- Holds the right-hand gearmotor on the deck of a tracked robot; 3,000 a year.
- Datum: the output axis and the robot's middle plane. The deck is 17 mm below the axis, with 3.2 mm holes on a 5 mm grid, among them 4 mm ahead of the axis and 26 mm behind it, 20 mm from the middle. M3 x 8 screws come up through these two; the deck is 3 mm thick.
- Gearmotor case: from 10 mm ahead to 30.5 mm behind the axis, 22.5 mm high, and 15.5 to 28.3 mm from the middle. Its motor points inward.
- On its outer face, reaching out to 30 mm: an 8.4 mm bush on the axis and a 6 mm peg 26 mm behind. A hole for a 2 mm tapping screw lies 17.5 mm behind and 8.5 mm below.
- The sprocket's hub turns from 30.5 mm outward.
- A circuit board's pins end 15 mm above the axis. Leads may lie over the motor, up to 15 mm from the middle.
- Loads: 0.07 N m, and 9 N of track pull at 43.5 mm from the middle.
- Pupils take it off and refit it.

The bush and peg already locate the gearmotor, so the mount is a cup that it slides into from the robot's middle. Holes of 8.5 and 6.3 mm take them. Over 26 mm the jam torque puts only 70 / 26 = 2.7 N on the peg. The track's pull acts 14 mm outside the bush's wall and pries the case inward about its rear edge, 12 mm behind the tapping screw. That draws on the screw with about 9 x 14 / 12 = 10.5 N, so one is enough to keep the case in.

It is moulded in ABS with walls of about 1.4 to 2 mm, and the room widens toward the open side for draft. That side stands square at the foot and leans out by 28 degrees above it. At the top the rim is 18 mm from the middle, clear of the leads. The top is 13.2 mm above the axis, under the board's pins.

The foot takes two threaded inserts 30 mm apart, since screws straight into plastic would wear with refitting. The track's forward pull tips the mount, and in reverse the jam torque adds to it; together they pull on them with about (9 x 17 + 70) / 30 = 7 N. As the track's pull acts 23.5 mm outside them, it also pushes them sideways with 9 x 23.5 / 30 = 7 N. The foot is cored out round their bosses to avoid thick plastic.

CAD program (build123d, mm):

```python
"""Right motor mount. Origin on the output axis in the robot's middle plane; x forward, y up, z outward."""

import functools
import math
from build123d import *

ON_BASE = (Align.CENTER, Align.CENTER, Align.MIN)
DRAFT = 1
TAP_CLEAR = 2.2
PLATE_W = 60
PLATE_T = 3
PLATE_Z = 16
DECK_Z = PLATE_Z + PLATE_T
SPROCKET_X = -39
SPROCKET_Z = 36
CASE_FRONT = 10
CASE_REAR = -30.5
CASE_H = 22.5
CASE_OUT = 28.3
CASE_SCREWS = [(-17.5, -8.5), (-17.5, 8.5)]
PEG_X = -26
PEG_D = 6
BUSH_D = 8.4
MOUNT_FRONT, MOUNT_REAR, MOUNT_TOP, MOUNT_WALL, MOUNT_ROUND, MOUNT_PLAY = 12.5, -33, 13.4, 1.6, 0.8, 0.3
MOUNT_DROP, MOUNT_IN, MOUNT_RAKE = SPROCKET_Z - DECK_Z, 5, 28  # the open side leans out above the foot
MOUNT_BOLT_X, MOUNT_BOLT_Y, INSERT_D, INSERT_L = (-65, -35), 20, 4, 4


def outline(points, plane=Plane.XZ):
    """A closed outline on the given plane."""
    with BuildSketch(plane) as sketch:
        with BuildLine():
            Polyline(*points, close=True)
        make_face()
    return sketch.sketch


def panel(x0, x1, y0, y1, z, radius=0):
    """An upright rectangle, parallel to the robot's middle plane and z outward from it."""
    with BuildSketch(Plane.XY.offset(z)) as sketch:
        with Locations(((x0 + x1) / 2, (y0 + y1) / 2)):
            if radius:
                RectangleRounded(x1 - x0, y1 - y0, radius)
            else:
                Rectangle(x1 - x0, y1 - y0)
    return sketch.sketch


def discs(centres, diameter, z):
    with BuildSketch(Plane.XY.offset(z)) as sketch:
        with Locations(*centres):
            Circle(diameter / 2)
    return sketch.sketch


def mount_opening():
    """All that lies beyond the mount's open side. It is square at the foot and leans out above it, which leaves a lane for the leads over the motor."""
    knee, far = -CASE_H / 2, 2 * PLATE_W
    with BuildPart() as opening:
        side = [(-far, MOUNT_IN), (knee, MOUNT_IN), (far, MOUNT_IN + (far - knee) * math.tan(math.radians(MOUNT_RAKE))), (far, -far), (-far, -far)]
        extrude(outline(side, Plane.YZ), far, both=True)
    return opening.part


def mount_room():
    """The gearbox's room, with rounded corners and widening toward the open side."""
    half = CASE_H / 2 + MOUNT_PLAY
    with BuildPart() as room:
        extrude(panel(CASE_REAR - MOUNT_PLAY, CASE_FRONT + MOUNT_PLAY, -half, half, CASE_OUT, radius=MOUNT_WALL), -CASE_OUT, taper=-DRAFT)
        fillet(room.faces().sort_by(Axis.Z)[-1].edges(), MOUNT_ROUND)
    return room.part


def mount_bolts():
    return [(x - SPROCKET_X, MOUNT_BOLT_Y) for x in MOUNT_BOLT_X]


def mount_pocket():
    """It cores out the foot round the two inserts' bosses"""
    face = PLATE_W / 2
    with BuildPart() as pocket:
        with BuildSketch(Plane.XZ.offset(MOUNT_DROP)):
            with Locations(((MOUNT_FRONT + MOUNT_REAR) / 2, (MOUNT_IN + face) / 2)):
                RectangleRounded(MOUNT_FRONT - MOUNT_REAR - 4, face - MOUNT_IN - 2 * MOUNT_WALL, MOUNT_WALL)
        extrude(amount=MOUNT_WALL + CASE_H / 2 + 2 * MOUNT_PLAY - MOUNT_DROP, taper=DRAFT)
        fillet(pocket.faces().sort_by(Axis.Y)[-1].edges(), MOUNT_ROUND)
        with Locations(*[Location((x, -MOUNT_DROP, z), (-90, 0, 0)) for x, z in mount_bolts()]):
            Cone(INSERT_D - 0.3, INSERT_D - 0.2, MOUNT_DROP - CASE_H / 2, align=ON_BASE, mode=Mode.SUBTRACT)
    return pocket.part


@functools.cache
def make_right_motor_mount():
    """A cup round the gearbox, located by its bush and peg, on a foot that takes two threaded inserts."""
    face, foot = PLATE_W / 2, Plane.XZ.offset(MOUNT_DROP)
    with BuildPart() as mount:
        extrude(panel(MOUNT_REAR, MOUNT_FRONT, -2 * MOUNT_DROP, MOUNT_TOP, MOUNT_IN, radius=2 * MOUNT_WALL), face - MOUNT_IN, taper=DRAFT)
        fillet(mount.faces().sort_by(Axis.Z)[-1].edges(), MOUNT_WALL)
        split(bisect_by=foot, keep=Keep.BOTTOM)
        add([mount_room(), mount_opening(), mount_pocket()], mode=Mode.SUBTRACT)
        with BuildSketch(foot):
            with Locations(*mount_bolts()):
                Circle(INSERT_D / 2)
        extrude(amount=-2 * INSERT_L, mode=Mode.SUBTRACT)
        for (x, y), diameter in [((0, 0), BUSH_D + 0.1), ((PEG_X, 0), PEG_D + 0.3), (CASE_SCREWS[0], TAP_CLEAR)]:
            extrude(discs([(x, y)], diameter, CASE_OUT), face - CASE_OUT, mode=Mode.SUBTRACT)
    return mount.part


result = make_right_motor_mount()
```
